A robot's turret may turn 166° each way and must then be stopped softly. This part is the cushion for both directions.

Dimensions are radii from the turning axis and heights above a flat seat. A fixed cast lug stands 12 high on the seat. It is 14 wide at radius 84 and widens to 18 at radius 101, with 2 mm corners. These widths are at the seat; its sides draw in by 1.1° toward the top. It grows out of a round wall of radius 85.3, which stands 13 high on the seat. The moving lug is 15 wide, spans radii 87 to 106 and passes 2 mm above the seat. At the stop its centre line is 14° short of the fixed lug's. The turning disc passes 14 above the seat and its rim is at radius 107; stay beneath it.

The drive can push with 113 N m. It turns the arm at up to 250°/s, with a 3 kg load as far as 0.65 m from the axis. Grease may reach the part. It should be replaceable without tools once the disc is off. 200 a year.

A block of rubber round the fixed lug serves both directions. I choose hard NBR, 90 Shore A, which stands grease, and cut it from 12 mm sheet with a water jet, since every edge is square to the sheet; a die would leave hollow edges in rubber so thick and hard.

The moving lug arrives 14° off line, so the pad's flanks are slanted by 14° and meet it flat. They leave about 6.5 mm of rubber at the inner end and 8.5 at the outer. At radius 96 the drive pushes with 113/0.096 = 1.2 kN. On about 18 × 10 mm of contact that is 6.5 MPa, high enough that the pad should be inspected after a hit at speed.

That is the push alone. At 250°/s the 3 kg load, 0.65 m out, moves at 2.8 m/s and brings ½ × 3 × 2.8² = 12 J, and the arm adds its own. Stopped within half of the rubber's 7.5 mm, those 12 J mean 3.2 kN on average, or 18 MPa: the pad alone cannot stop a full-speed swing softly, and there is no room between the lugs for thicker rubber. I therefore ask the controller's designer for a safety-rated limit that holds the turret to 60°/s within 60° of each stop; the pad relies on it. The load then brings 0.7 J. I allow as much again for the stretched arm and for the motor's rotor, 2.1 J in all. Over the same 3.75 mm that is 0.6 kN. With the drive still pushing it makes 1.8 kN, or 10 MPa, about what this rubber gives on average while it is squeezed to half its thickness.

The 60° let the brake do it alone. From 250°/s it has to take out 3 × 12 − 2 = 34 J. If it holds the motor's rated 0.64 N m, it has 77 N m at the turret, through the gear of 120 to 1, and needs 25°. The other 35° leave 0.14 s for the limit and the brake to act.

The opening follows the lug's foot but is 0.4 mm narrower, so the pad is stretched on and grips there; at the top the lug has drawn in by 0.46 mm and the grip is gone. The lug widens outward and keeps it from sliding off. The disc, 2 mm above, keeps it down. No screw or glue is needed.

CAD program (build123d, mm):

```python
"""Stop pad. Stretched over the base's lug, under the swing plate; it cushions both ends of axis 1."""

import math
from build123d import *

RANGES = {1: (-165, 165), 2: (-110, 110), 3: (-110, 70), 4: (-160, 160), 5: (-120, 120), 6: (-400, 400)}  # from the calibration pose
SQUEEZE = 0.4
STOP_PAST = 1
STOP_H, STOP_LUG, SWING_LUG = 12, [(7, -84), (9, -101)], (15, 19, 96.5)  # the base's lug is a dovetail; the swing plate's: width, depth, radius
STOP_PAD_Y = (-86, -105)
CUT = Mode.SUBTRACT


def spot(axis, w, u=0, v=0):
    return {"X": (w, u, v), "Y": (u, w, v), "Z": (u, v, w)}[axis]


def across(axis, w):
    return {"X": Plane.YZ.offset(w), "Y": Plane.XZ.offset(-w), "Z": Plane.XY.offset(w)}[axis]


def prism(axis, sketch, a, b, draft=0, mode=Mode.ADD):
    """A sketch extruded from a to b along an axis."""
    way = Vector(spot(axis, b - a)).normalized()
    for face in (across(axis, a) * sketch).faces():
        extrude(face if face.normal_at().dot(way) > 0 else -face, abs(b - a), taper=draft, mode=mode)


def outline(points):
    """A polygon; a third number rounds that corner."""
    corners = [p[:2] for p in points]
    area = sum(a[0] * b[1] - a[1] * b[0] for a, b in zip(corners, corners[1:] + corners[:1]))
    with BuildSketch() as sketch:
        Polygon(*(corners if area > 0 else corners[::-1]), align=None)
        for u, v, r in (p for p in points if len(p) == 3):
            fillet(sketch.vertices().sort_by_distance((u, v, 0))[0], r)
    return sketch.sketch


def stop_lug():
    (root, near), (tip, far) = STOP_LUG
    return outline([(-root, near), (-tip, far, 2), (tip, far, 2), (root, near)])


def stop_pad_outline():
    """Its flanks lie flat on the swing plate's lug as that arrives."""
    slant = math.radians(180 - RANGES[1][1] - STOP_PAST)
    flank = [(-y * math.tan(slant) - SWING_LUG[0] / 2 / math.cos(slant), y, 1) for y in STOP_PAD_Y]
    with BuildSketch() as sketch:
        add(outline(flank + [(-x, y, r) for x, y, r in flank[::-1]]))
        add(offset(stop_lug(), -SQUEEZE / 2, mode=Mode.PRIVATE), mode=CUT)
    return sketch.sketch


with BuildPart() as pad:
    prism("Z", stop_pad_outline(), 0, STOP_H)

result = pad.part
```
